- Job: the bed on which four cables are clamped inside a hollow machine base. Beyond it they twist by up to ±135° over 0.8 m, and none of that may reach the connectors.
- Datum: the cable bed, at mid-length. Cables of 24, 12, 7 and 4 mm lie side by side on it.
- A plastic clamp, 92 long, 18 wide and 30 high, presses them down with two M6 × 40 screws, 76 apart, on 1.6 mm washers.
- The base offers two lugs with M6 threads, 14 deep and 112 apart, running along the cables. Their centres lie 6.5 below the bed.
- The casting's floor is 17 below the bed.
- The clamp is closed on the cables outside the base. The whole is then fastened from the open end, with a long key.
- Dry, indoors, up to 40 °C. 300 a year.

The bar has to take screws in two directions: the clamp's from above, and its own along the cables, where a key can reach. A solid bar does both without bending or welding.

I saw it from bright square bar of mild steel, 18 mm across and 128 mm long, and mill one side down to 13 mm, as flat bar isn't commonly stocked in that thickness. Besides that, only the ends, the bed's long edges and four holes need work. The 13 mm height leaves 4 mm above the casting's floor. The clamp's screws reach 40 − 30 − 1.6 = 8.4 mm into it, so M6 threads tapped right through hold them without nuts, for which there is no room below.

The two 6.6 mm holes for the lugs run through the 18 mm width at mid-height, with 3.2 mm of steel above and below. At 112 mm apart, their 10 mm screw heads stand 5 mm clear of the clamp's ends. A jig drills both pairs, and the bar is blackened.

The cables are pressed on the bed's two long edges just where the twisting begins, and sharp edges could cut the sheaths. Both are therefore rounded to 1 mm, in the setting in which the bed is milled. The lug screws' heads come no higher than 6.5 − 5 = 1.5 mm below the bed, so they still seat on flat steel.

The part in OpenSCAD (millimetres):

```openscad
// Clamp bar. The origin is the middle of the cable bed; x runs along the bar, y up and z along the cables.

$fn = 96;
eps = 0.5;

THREAD = 6;   // M6
CLEAR = 6.6;  // M6 clearance
CLAMP_PITCH = 76;
CLAMP_W = 18;
CLAMP_BAR_T = 13;
CLAMP_BAR_PITCH = 112;
BED_EDGE_R = 1;  // spares the sheaths where the cables leave the bed
CLAMP_BAR_L = CLAMP_BAR_PITCH + 16;

// The bar's cross-section, from corners (y, z)
module section() {
    hull() {
        translate([-CLAMP_BAR_T, -CLAMP_W / 2])
            square([CLAMP_BAR_T - BED_EDGE_R, CLAMP_W]);
        // the bed's long edges
        for (side = [-1, 1])
            translate([-BED_EDGE_R, side * (CLAMP_W / 2 - BED_EDGE_R)])
                circle(r = BED_EDGE_R);
    }
}

difference() {
    rotate([90, 0, 90])
        linear_extrude(height = CLAMP_BAR_L, center = true)
            section();

    for (side = [-1, 1]) {
        // tapped holes for the clamp screws
        translate([side * CLAMP_PITCH / 2, eps, 0])
            rotate([90, 0, 0])
                cylinder(d = THREAD, h = CLAMP_BAR_T + 2 * eps);

        // clearance holes along the cables
        translate([side * CLAMP_BAR_PITCH / 2, -CLAMP_BAR_T / 2, 0])
            cylinder(d = CLEAR, h = CLAMP_W + 2 * eps, center = true);
    }
}
```
